A wiring loop stands out of the side of a robot's upper arm at the elbow, where the wiring turns into the hollow joint. It needs a removable housing.

Datum: the joint axis, heights from the arm's flat outer face.

- The face has an 86 mm opening and is 116 mm across.
- Three M3 threads, evenly spaced on a 98 mm circle.
- The loop, 11.5 mm thick, reaches 42 mm from the axis at a height of 28 mm and peaks at 55 mm, within 24 mm of the axis.
- It must not rub on the housing.
- Knocks only; indoors; 200 V leads inside.
- Screws are driven from outside, along the axis.
- 1,000 needed yearly.

The loop's peak sets the height: 58 mm outside less a 2.5 mm wall gives 55.5 mm inside, just over the 55 mm needed. That 0.5 mm is tight, so the loop's length has to be held at assembly.

I mould it in ABS V0, since motor leads lie inside and a deep shell in this number pays for a tool. The rim is 109 mm across. The side leans in by 3 mm over the height, about 3°, so the deep shell releases. The outer top edge is rounded at 24 mm, which still leaves the inside flat over the loop's peak.

A flange outside the wall would need a wider seat. Instead, each screw stands at the inner end of a notch that opens sideways, on a 2.5 mm floor. A driver reaches it straight along the axis.

The model, in CadQuery:

```python
"""Elbow dome. It houses the wiring loop at the elbow joint."""

import cadquery as cq

CLEARANCE = {2: 2.4, 2.5: 2.9, 3: 3.4, 4: 4.5, 5: 5.5, 6: 6.6, 8: 9, 10: 11, 12: 12.3}
ELBOW_COVER = (109, 98)
SHELL = 2.5
NOTCH = 7.5
ELBOW_DOME_H, ELBOW_DOME_R = 58, 24


def screw_notches(margin, floor, height):
    """Notches that open to the side, with a screw at the inner end of each."""
    width = NOTCH + 2 * margin
    return (
        cq.Workplane("XY", origin=(0, 0, floor))
        .polarArray(ELBOW_COVER[1] / 2 + 15, 90, 360, 3)
        .slot2D(30 + width, width)
        .extrude(height, taper=-1.5)
    )


def elbow_dome_body(wall):
    r, height = ELBOW_COVER[0] / 2 - wall, ELBOW_DOME_H - wall
    return (
        cq.Workplane("XZ")
        .polyline([(0, 0), (r, 0), (r - 3, height), (0, height)])
        .close()
        .revolve(360, (0, 0), (0, 1))
        .faces(">Z")
        .edges()
        .fillet(ELBOW_DOME_R - wall)
    )


outside = elbow_dome_body(0)
inside = elbow_dome_body(SHELL)
height = ELBOW_DOME_H + 4

room = inside.cut(screw_notches(SHELL - 0.5, -2, height))
screw_holes = (
    cq.Workplane("XY")
    .polarArray(ELBOW_COVER[1] / 2, 90, 360, 3)
    .circle(CLEARANCE[3] / 2)
    .extrude(SHELL)
)
shell = outside.cut(screw_notches(0, SHELL, height)).cut(room).cut(screw_holes)

result = shell
```
